The socket of a battery's service plug is open underneath, with live contacts inside. It needs a floor. Datum: the socket's underside, at the middle of its well; z up, mm.

- Openings to close: the well, x ±15, y ±13.5; the neck that joins it to the cable box, x ±14, y 13.5 to 22; the cable box, x -18 to 21, y 22 to 41. Outer corners have a radius of 3.
- Two pilot holes of 2.4 for tapping screws, at (±18, 10), in lugs 7.5 wide.
- Two contact clips, 16 wide, stand on the floor at x ±7, centred on y 0. Their cables can push them toward +y; stop that.
- The sheet-metal floor of the bay lies at z -46. The socket hangs from a wall at one side only, and someone may push the plug down with 75 N.

Up to 235 V; must insulate and not feed a fire. 200,000 a year.

This part insulates, closes and props, so it is a moulding in flame-retardant PBT with glass, 2 mm thick. Its outline covers well, neck, cable box and screw lugs, with 3.2 mm holes for the screws.

The socket hangs from one side, so a hard push would bend its wall. A cross-shaped foot, 18 mm each way, reaches down to 0.5 mm above the bay's floor. It stays clear in normal use, so tolerances can't jack the socket up, and lands when the socket sags by that much. At its tip the drafted cross still has about 41 mm², so 75 N presses with less than 2 MPa. Fillets of 1 mm join it to the plate.

On the upper face a stop 3 mm high stands 0.2 mm behind each clip and keeps it from creeping toward the cables. All shapes draw up or down, so a plain two-plate mould does.

The model, in CadQuery:

```python
"""Socket floor."""

import cadquery as cq

SIDES = (-1, 1)
DRAFT = 1
FINE_DRAFT = 0.5
M3_CLEAR = 3.2
WALL = 2
THIN_ROOT = 0.5
BAY_FLOOR = 10
PIVOT = (393, 107, 122)
WELL_HALF_X = 15
WELL_HALF_Y = 13.5
SOCKET_BOTTOM = -66
BLADE_X = 7
BLADE_W = 16
TAIL_Y = 30
SOCKET_SCREWS = [(s * 18, 10) for s in SIDES]
SOCKET_EAR = 7.5
FOOT_SPAN = 18
BOX_PLAN = (-18, 21, 22, 41)


def plate(u0, u1, v0, v1, radius):
    """A plate with rounded corners, its top at z = 0."""
    return (
        cq.Workplane("XY")
        .center((u0 + u1) / 2, (v0 + v1) / 2)
        .rect(u1 - u0, v1 - v0)
        .extrude(-WALL)
        .edges("|Z")
        .fillet(radius)
    )


def socket_ears():
    (left, y), (right, _) = SOCKET_SCREWS
    half = SOCKET_EAR / 2
    return plate(left - half, right + half, y - half, y + half, 3.5)


floor = (
    plate(-WELL_HALF_X, WELL_HALF_X, -WELL_HALF_Y, TAIL_Y, 3)
    .union(plate(*BOX_PLAN, 3))
    .union(socket_ears())
)

for rib in ((FOOT_SPAN, WALL), (WALL, FOOT_SPAN)):  # a foot, which meets the bay's floor when the plug is pushed home hard
    floor = floor.union(
        cq.Workplane("XY", origin=(0, 0, -WALL))
        .rect(*rib)
        .extrude(BAY_FLOOR + 0.5 + WALL - PIVOT[2] - SOCKET_BOTTOM, taper=FINE_DRAFT)
    )

# the foot's root, and the corners between its ribs
reach = FOOT_SPAN / 2 + 0.5
root = cq.selectors.BoxSelector((-reach, -reach, -WALL - 0.1), (reach, reach, -WALL + 0.1))
between_ribs = cq.selectors.BoxSelector((-WALL / 2, -WALL / 2, -30), (WALL / 2, WALL / 2, -20))
floor = floor.edges(root + between_ribs).fillet(WALL / 2)

# a stop behind each clip
stop = (
    cq.Workplane("XY")
    .placeSketch(cq.Sketch().rect(4, WALL).vertices().fillet(THIN_ROOT))
    .extrude(3, taper=DRAFT)
)
for s in SIDES:
    floor = floor.union(stop.translate((s * BLADE_X, BLADE_W / 2 + 1.2, 0)))

floor = floor.cut(cq.Workplane("XY").pushPoints(SOCKET_SCREWS).circle(M3_CLEAR / 2).extrude(-WALL))

result = floor
```
